The shell of a mobile robot needs a closed, painted skin across one short end, from 320 to 760 mm above the floor. At the top it wraps a rim of tube, 50.8 mm high and flush with the skin's upper edge, whose outside is 870.4 mm across with 89.7 mm corner radii. Near the foot, 8.6 mm up, a quarter-round gusset of the same radius sits in each corner and stands on the 6.35 mm thick shelf, whose edge must stay covered. Flat, removable side panels begin 98 mm behind the end's outer face. The skin holds the rim up at this end and takes knocks in aisles; 50 a year.

The rim and gussets set the inside of the corners at 89.7 mm, too large for a sharp press-brake bend, so both corners are rolled. Cold-rolled DC01 sheet, 2.28 mm thick, rolls easily and has a smooth face for white paint.

The blank is a plain laser-cut rectangle, about 987 by 440 mm. Rolled, it is 875 mm across with a 92 mm outside radius. Each leg ends 97.5 mm behind the face, only 5.5 mm past the curve. That puts the seams on flat sheet, so the side panels need no curved edge, and leaves a 0.7 mm gap to them.

The sheet is welded to the rim and the two gussets, and so needs no visible screws. Its foot hangs 8.6 mm below the gussets and hides the shelf's edge.

CAD program (build123d, mm):

```python
"""End panel. z = 0 is the skin's foot, 320 mm above the floor; x = 0 is the robot's middle, and the end's outer face is at x = 557.5."""

from build123d import *

LENGTH, WIDTH, RIM_Z, SKIRT_Z, CORNER_R = 1115, 875, 760, 320, 92
SKIN = 2.28
SEAM_X = (-460, 260)
SKIN_H = RIM_Z - SKIRT_Z
seam = -SEAM_X[0]
openings = None

with BuildPart() as part:
    with BuildSketch():
        RectangleRounded(LENGTH, WIDTH, CORNER_R)
        RectangleRounded(LENGTH - 2 * SKIN, WIDTH - 2 * SKIN, CORNER_R - SKIN, mode=Mode.SUBTRACT)
        split(bisect_by=Plane.YZ.offset(seam))
    extrude(amount=SKIN_H)
    if openings:
        extrude(Plane.YZ.offset(LENGTH / 2) * openings, -SKIN, mode=Mode.SUBTRACT)

result = part.part
```
